- Holds a removable leg at the front of a towable digger: an outrigger for digging, a wheel leg for towing.
- Datum: the socket's inner end.
- The leg is 80 x 80 mm square tube with an upright 20 mm cross hole, 40 mm from its end. A 19 mm pin with a 32 mm collar is dropped in from above, by hand.
- Digging: the leg's end is level with the datum. Towing: it sits 45 mm further out.
- A cross beam's slanted end, 115 mm long and 80 mm high, is welded to one side, centred at 100 mm.
- On top, a 90 mm square holder for the stowed leg is welded on from 106 to 196 mm.
- The outrigger brings up to 4.5 kN m of bending and 8 kN of pull. Mud gets in.
- 2,000 a year.

The leg must slide by hand even when muddy, yet not rattle far. A stock S355 tube of 90 x 90 x 4 mm is 82 mm inside, which leaves 2 mm of play. Stock tube has a weld seam inside, which can stand 1 mm or more high and would take half of that play or more, so that a muddy leg would jam. So the tube is sawn to 200 mm, and the seam is ground flush over its whole length, from both ends, before the tube is welded to its beam. The program draws the bore smooth, as ground.

The length sets the force at the ends: 4.5 kN m over 200 mm is about 23 kN at each. A shorter socket would raise this in proportion. It also gives the beam's 115 mm end and the holder on top their room.

Two 20 mm holes go through top and bottom, at 40 and 85 mm. They meet the leg's one hole in its digging and towing places, so the leg needs no second hole. On tow 155 mm of leg is still inside. The pin's collar at 85 mm ends at 101 mm, 5 mm short of the holder.

CAD program (OpenSCAD, mm):

```openscad
// Front socket.

$fn = 96;

SOCKET_TUBE = [90, 90, 4, 6];  // the weld seam inside is ground flush over the whole length, so that the leg keeps its play
LOCK_HOLE = 20;
SOCKET_L = 200;
SOCKET_PIN = 40;
TOW_PIN = 85;  // for towing, the wheel legs are pinned here in the front sockets, so that the coupler carries weight

eps = 0.01;

module rounded_rect(w, h, r) {
    offset(r) offset(delta = -r) square([w, h], center = true);
}

// Box section along x.
module box_tube(section, length) {
    w = section[0];
    h = section[1];
    wall = section[2];
    r = section[3];
    rotate([90, 0, 90])
        linear_extrude(length)
            difference() {
                rounded_rect(w, h, r);
                rounded_rect(w - 2 * wall, h - 2 * wall, r - wall);
            }
}

difference() {
    box_tube(SOCKET_TUBE, SOCKET_L);
    for (x = [SOCKET_PIN, TOW_PIN])
        translate([x, 0, 0])
            cylinder(d = LOCK_HOLE, h = SOCKET_TUBE[1] + 2 * eps, center = true);
}
```
